Water reaches a sprinkler's turning head through this part, which also keeps the head from being blown off its bearing. The fixed bearing has a 13 mm bore and runs from 15 mm below to 19 mm above the datum, the stand's top face; under it lie a 1 mm nylon washer, 18 mm across, and a rubber one squeezed to 1.6 mm, and the head's lower face sits 28.5 mm up with an M12 x 1 female thread 16 mm deep. Below the bearing there is an 18.9 mm wide well, 24 mm deep from the datum. The jet leaves through a 4 mm nozzle at up to 5 bar, surges lift the head with at most 190 N, and 100,000 are needed yearly.

This is a hollow shaft with a running surface, a seal face and a thread that must all be true to each other, so I turn it from 18 mm brass bar in one chucking.

The 12.9 mm journal runs in the 13 mm bearing. Its flange uses the full 18 mm of the bar, begins 17.6 mm below the datum to leave the washers their room, and is 3.5 mm thick. That ends 21.1 mm down, clear of the well's floor.

An 8 mm bore has four times the nozzle's area. Water moves in it at a quarter of the jet's speed, and its velocity head is a sixteenth of 5 bar, about 0.3 bar.

The weakest section is the 10.6 mm thread relief, with 38 mm² of brass round the bore. There 190 N gives 5 MPa.

Once the bearing is on, only the flange's end can be reached, so I cut a 2 mm slot across it for a blade to drive the M12 x 1 thread home.

CAD program (FreeCAD, mm):

```python
"""Stem."""

import FreeCAD as App
import Part
from FreeCAD import Vector

SEAL_SET = 1.6
SLEEVE_END = -15
STEM_D = 12.9
STEM_BORE = 8
FLANGE_D = 18
FLANGE_T = 3.5
STEM_SLOT = 2
STEM_THREAD, STEM_THREAD_L, FINE_PITCH, FINE_RELIEF = 12, 14, 1, 2
GLIDE_T = 1
FLANGE_Z = SLEEVE_END - GLIDE_T - SEAL_SET
BODY_END = 28.5


def turned(*outline):
    """A solid of revolution about z from (diameter, z) corners."""
    points = [Vector(d / 2, 0, z) for d, z in outline]
    face = Part.Face(Part.makePolygon(points + points[:1]))
    return face.revolve(Vector(0, 0, 0), Vector(0, 0, 1), 360)


def fine_thread(d, z, length):
    """Corners of a relief and a thread that rise from a shoulder at z."""
    neck = d - 1.4 * FINE_PITCH
    return [(neck, z), (neck, z + FINE_RELIEF), (d, z + FINE_RELIEF), (d, z + length - 0.7), (neck, z + length)]


foot = FLANGE_Z - FLANGE_T
stem = turned(
    (STEM_BORE, foot), (FLANGE_D, foot), (FLANGE_D, FLANGE_Z), (STEM_D, FLANGE_Z), (STEM_D, BODY_END),
    *fine_thread(STEM_THREAD, BODY_END, STEM_THREAD_L), (STEM_BORE, BODY_END + STEM_THREAD_L),
).cut(
    Part.makeBox(2 * FLANGE_D, STEM_SLOT, FLANGE_T, Vector(-FLANGE_D, -STEM_SLOT / 2, foot - FLANGE_T / 2))
)

result = stem
Part.show(result)
```
